The encoder lead of a servo motor leaves through the side of a die-cast cap. A rubber grommet seals it there, and this part holds the grommet down.

Measure from the cap's flat pad, which is 34 mm long and about 20 wide. The grommet has a rim 21 x 15 mm and 2 thick that lies on the pad, and a body 17 x 11 mm that stands 3 high. The rim should be squeezed by a fifth. Four M2 threads, 3.7 deep, lie at the corners of 26 x 12.5 mm. The lead's plug, 12.5 x 10.5 mm, must be able to pass through the part.

One end of the block lies in a channel 23 mm wide. The wires' pull is taken elsewhere, but the block will be knocked and splashed, and it reaches about 100 °C. 4,000 a year.

Squeezing the rim evenly is the whole task, so the block should bottom on the pad and let its own depth set the squeeze. Its recess is 1.6 mm deep for a 2 mm rim, and 0.5 mm wider all round so that the rubber has somewhere to go.

I mould it in glass-filled PBT, which keeps its shape at 100 °C and takes up little water. It is 33.5 x 20 x 5 mm, about the size of the pad, and leaves 1.5 mm to each side of the channel. A window of 17.2 x 11.2 passes the grommet's body and the plug.

The screw heads sink into counterbores over 3 mm of plastic, so an M2 x 6 screw has 3 mm of thread. Between the screws at each end the block is cored out, to avoid a thick spot that would sink. The sides lean by 1.5 degrees for the mould.

The model, in FreeCAD:

```python
"""Outlet block."""

import math

import FreeCAD as App
import Part
from FreeCAD import Vector

CLEAR = {2: 2.4, 3: 3.4, 4: 4.5, 5: 5.5, 8: 9}
SQUEEZE = 0.2  # of the grommet's rim, once the block sits on the pad
OUTLET_L = 33.5
OUTLET_W = 20
OUTLET_T = 5
OUTLET_SCREWS = (26, 12.5)
OUTLET_WINDOW = (17, 11)
OUTLET_SEAT = 3
GROMMET_RIM = (21, 15)
GROMMET_RIM_T = 2


def corners(pitches):
    return [(i * pitches[0] / 2, j * pitches[1] / 2) for i, j in ((-1, 1), (1, 1), (1, -1), (-1, -1))]


def grown(eye, by):
    return eye[0] + 2 * by, eye[1] + 2 * by, eye[2] + by


def rounded_rectangle(length, width, radius, z):
    x, y = length / 2, width / 2
    cx, cy = x - radius, y - radius
    up = Vector(0, 0, 1)
    return Part.Wire([
        Part.makeLine(Vector(-cx, -y, z), Vector(cx, -y, z)),
        Part.makeCircle(radius, Vector(cx, -cy, z), up, 270, 360),
        Part.makeLine(Vector(x, -cy, z), Vector(x, cy, z)),
        Part.makeCircle(radius, Vector(cx, cy, z), up, 0, 90),
        Part.makeLine(Vector(cx, y, z), Vector(-cx, y, z)),
        Part.makeCircle(radius, Vector(-cx, cy, z), up, 90, 180),
        Part.makeLine(Vector(-x, cy, z), Vector(-x, -cy, z)),
        Part.makeCircle(radius, Vector(-cx, -cy, z), up, 180, 270),
    ])


def tapered_block(length, width, radius, height, taper):
    inset = height * math.tan(math.radians(taper))
    bottom = rounded_rectangle(length, width, radius, 0)
    top = rounded_rectangle(*grown((length, width, radius), -inset), height)
    return Part.makeLoft([bottom, top], True, True)


block = tapered_block(OUTLET_L, OUTLET_W, 3, OUTLET_T, 1.5)
block = block.makeFillet(0.5, [e for e in block.Edges if e.CenterOfMass.z > OUTLET_T - 0.01])
block = block.cut(tapered_block(OUTLET_WINDOW[0] + 0.2, OUTLET_WINDOW[1] + 0.2, 2, OUTLET_T, 1))
# the recess is shallower than the grommet's rim, and squeezes it by a fifth
block = block.cut(tapered_block(*grown((*GROMMET_RIM, 3), 0.5), (1 - SQUEEZE) * GROMMET_RIM_T, 2))

holes = []
for x, y in corners(OUTLET_SCREWS):
    holes.append(Part.makeCylinder(CLEAR[2] / 2, OUTLET_T + 2, Vector(x, y, -1)))
    holes.append(Part.makeCylinder(2.1, OUTLET_T - OUTLET_SEAT + 1, Vector(x, y, OUTLET_SEAT)))
for x in (-OUTLET_SCREWS[0] / 2, OUTLET_SCREWS[0] / 2):  # cored out between the screws
    holes.append(Part.makeCylinder(1.8, OUTLET_T - OUTLET_SEAT + 1, Vector(x, 0, OUTLET_SEAT)))
for hole in holes:
    block = block.cut(hole)

result = block.removeSplitter()
Part.show(result)
```
